- Sits on the middle segment of a test thumb; tendons swing the thumb by it and are guided past it.
- Datum: ring centre; z to the thumb's tip, x out of its back, but turned 14° about z from the plane in which the knuckle bends.
- Thumb: 18 mm diameter with flats 16.8 mm apart in x, widening as a cone below z -6 and narrowing above z 1.6, to 15.6 mm at z 5.6. The ring slides on over the tip.
- Tendons, 0.8 mm rope. Two end here in 2 x 3 mm ferrules: the swinging one at (-13, -13.5), pulling toward the wrist at up to 40° from -z, and the spreading one at y 16, z 0, leaving toward the wrist almost square to x.
- Flexor: passes at (-17, -7.5). Its lever at the knuckle, 21 mm below, must hold as that bends 33°.
- Extensor: passes from (13, -2.5, -6) to (11.4, -2.5, 6) in a 3 mm tube fixed here.
- Stall pull 40 N, in the extensor 55 N. Indoors, 20 a year.

Four rope paths in different directions, on a piece needed 20 times a year, call for filament printing in PLA.

The body is 23 mm square and 12 mm high. Its bore is 18.4 mm with flats 17.2 mm apart, so it turns by 4° at most, and the tendons draw it down on to the cone.

The flexor's guide runs down to z -17, close to the knuckle, so that the rope keeps its distance from the joint as it bends. A web ties it to the ring and also holds the swinging tendon's seat. Mouths are flared to 8 mm radius through 45°. The flexor leaves its lower mouth at about 40° when the knuckle is bent, and so does the swinging tendon when the thumb is swung in: over flares of only 30° both would kink by some 10° at the rim. The flexor's flare is 6.49 mm across at its rim, so the guide is 8 mm wide, which leaves 0.76 mm of wall there. The spreading tendon turns nearly square, so its mouth is fully rounded to 3 mm.

Ferrules sit in 2.2 mm counterbores over 1.2 mm holes. At 40 N they press with about 20 MPa. The extensor's tube has a tight 3 mm hole.

The part in build123d (millimetres):

```python
"""Thumb ring."""

import math
from build123d import *

GAP = 0.2  # added to a ferrule's diameter for its seat
TENDON_HOLE = 1.8
GUIDE_R = 8
BELL_ANGLE = 45  # flexor and swinging tendon leave their lower mouths at up to about 40
TRUMPET_R = 3  # the spreading tendon leaves the thumb ring square to its hole, over a fully rounded mouth
SHEATH_D = 3
ANCHOR_HOLE = 1.2
FERRULE_D = 2
FERRULE_L = 3
RING_BORE = 18
RING_W = 23
RING_H = 12
RING_EYE = 16
RING_LUG_T = 7.2
GUIDE_W, GUIDE_Z = 8, (-17, 2)  # wide enough for the flares; the ring's guide reaches down to the knuckle, so that the flexor's lever stays the same as the thumb bends
RING_GUIDE, SWING_GUIDE = [(-17, -7.5, z) for z in GUIDE_Z], [(-13, -13.5, z) for z in GUIDE_Z]
RING_BACK_GUIDE = [(13, -2.5, -RING_H / 2), (11.4, -2.5, RING_H / 2)]
SLIP = 0.4  # play of the ring on the thumb
RING_FLAT = 8.4


def heading(v):
    return math.degrees(math.atan2(v.Y, v.X))


def side(y=0):
    """Sketch plane (x, z) at y; it extrudes toward -y."""
    return Plane.XZ.offset(-y)


def bar(a, b, width, mode=Mode.ADD):
    a, b = Vector(a), Vector(b)
    with Locations((a + b) / 2):
        SlotCenterToCenter((b - a).length, width, rotation=heading(b - a), mode=mode)


def discs(d, *centres, mode=Mode.ADD):
    with Locations(*centres):
        Circle(d / 2, mode=mode)


def holes(d, *centres):
    discs(d, *centres, mode=Mode.SUBTRACT)


def outline(*corners, mode=Mode.ADD):
    Polygon(*[tuple(c)[:2] for c in corners], align=None, mode=mode)


def panel(u0, u1, v0, v1, r=0, mode=Mode.ADD):
    with Locations(((u0 + u1) / 2, (v0 + v1) / 2)):
        if r:
            RectangleRounded(abs(u1 - u0), abs(v1 - v0), r, mode=mode)
        else:
            Rectangle(abs(u1 - u0), abs(v1 - v0), mode=mode)


def block(x0, x1, y0, y1, z0, z1, mode=Mode.ADD):
    with Locations(((x0 + x1) / 2, (y0 + y1) / 2, (z0 + z1) / 2)):
        Box(abs(x1 - x0), abs(y1 - y0), abs(z1 - z0), mode=mode)


def peg(a, b, d, mode=Mode.ADD):
    a, b = Vector(a), Vector(b)
    with Locations(Plane((a + b) / 2, z_dir=b - a)):
        Cylinder(d / 2, (b - a).length, mode=mode)


def bore(a, b, d):
    peg(a, b, d, Mode.SUBTRACT)


def sink(at, into, d):
    """A 90 degree countersink or lead-in."""
    with Locations(Plane(at, z_dir=into)):
        Cone(d / 2, 0.5, d / 2 - 0.5, align=(Align.CENTER, Align.CENTER, Align.MIN), mode=Mode.SUBTRACT)


def bell_mouth(at, into, d=TENDON_HOLE, radius=GUIDE_R, angle=BELL_ANGLE):
    """Flares the mouth of a tendon's hole."""
    turn = math.radians(angle)
    deep, rim = radius * math.sin(turn), d / 2 + radius * (1 - math.cos(turn))
    with BuildSketch(Plane(Plane(at, z_dir=into).location * Plane.XZ.location), mode=Mode.PRIVATE) as half:
        with BuildLine():
            Polyline((d / 2, deep), (0, deep), (0, 0), (rim, 0))
            TangentArc((d / 2, deep), (rim, 0), tangent=(0, -1))
        make_face()
    revolve(half.sketch, Axis(at, into), mode=Mode.SUBTRACT)


def ferrule_seat(mouth, end, **flare):
    """A tendon's hole, flared where it comes in and counterbored for the ferrule on its end."""
    along = (Vector(end) - Vector(mouth)).normalized()
    bore(mouth, end, ANCHOR_HOLE)
    bell_mouth(mouth, along, ANCHOR_HOLE, **flare)
    bore(Vector(end) - along * FERRULE_L, end, FERRULE_D + GAP)


half, high = RING_W / 2, RING_H / 2
with BuildPart() as p:
    with BuildSketch():
        RectangleRounded(RING_W, RING_W, 5)
    extrude(amount=high, both=True)
    with BuildSketch(Plane.YZ):  # side lugs
        RectangleRounded(2 * RING_EYE + 9, RING_H, 3)
    extrude(amount=RING_LUG_T / 2, both=True)
    ferrule_seat((-RING_LUG_T / 2, RING_EYE, 0), (RING_LUG_T / 2, RING_EYE, 0), radius=TRUMPET_R, angle=90)
    for top, y0, y1 in ((half + 5, -1, 1), (half + 6, 1, 3.3), (half + 6, -3.3, -1)):  # guide on the back: a groove between two notched cheeks
        with BuildSketch(side(y1)):
            panel(0, top, -high, high, 1.5)
            holes(7, (top + 1.6, 0))
        extrude(amount=y1 - y0)
    block(0, half + 4.5, RING_BACK_GUIDE[0][1] - 3, -3.3, -high, high)  # its far side is thickened round the sheath
    bore((half + 2.2, 0, 0), (half + 2.2, 5, 0), TENDON_HOLE)
    low, top = map(Vector, RING_BACK_GUIDE)
    bore(2 * low - top, 2 * top - low, SHEATH_D)
    flexor, swing = (Vector(guide[0][:2]) for guide in (RING_GUIDE, SWING_GUIDE))
    with BuildSketch(Plane.XY.offset(GUIDE_Z[0])):  # guide of the flexor and seat of the swinging tendon, on a web
        bar(flexor, swing, GUIDE_W)
    extrude(amount=GUIDE_Z[1] - GUIDE_Z[0])
    with BuildSketch(Plane.XY.offset(-high)):
        outline((0, 0), (-half, 0), flexor, swing, (0, -RING_EYE))
    extrude(amount=GUIDE_Z[1] + high)
    bore(*RING_GUIDE, TENDON_HOLE)
    for mouth, s in zip(RING_GUIDE, (1, -1)):
        bell_mouth(mouth, (0, 0, s))
    ferrule_seat(*SWING_GUIDE)
    with BuildSketch():
        Circle((RING_BORE + SLIP) / 2)
        Rectangle(2 * RING_FLAT + SLIP, RING_W, mode=Mode.INTERSECT)
    extrude(amount=high, both=True, mode=Mode.SUBTRACT)
    sink((0, 0, high), (0, 0, -1), RING_BORE + 2)

result = p.part
```
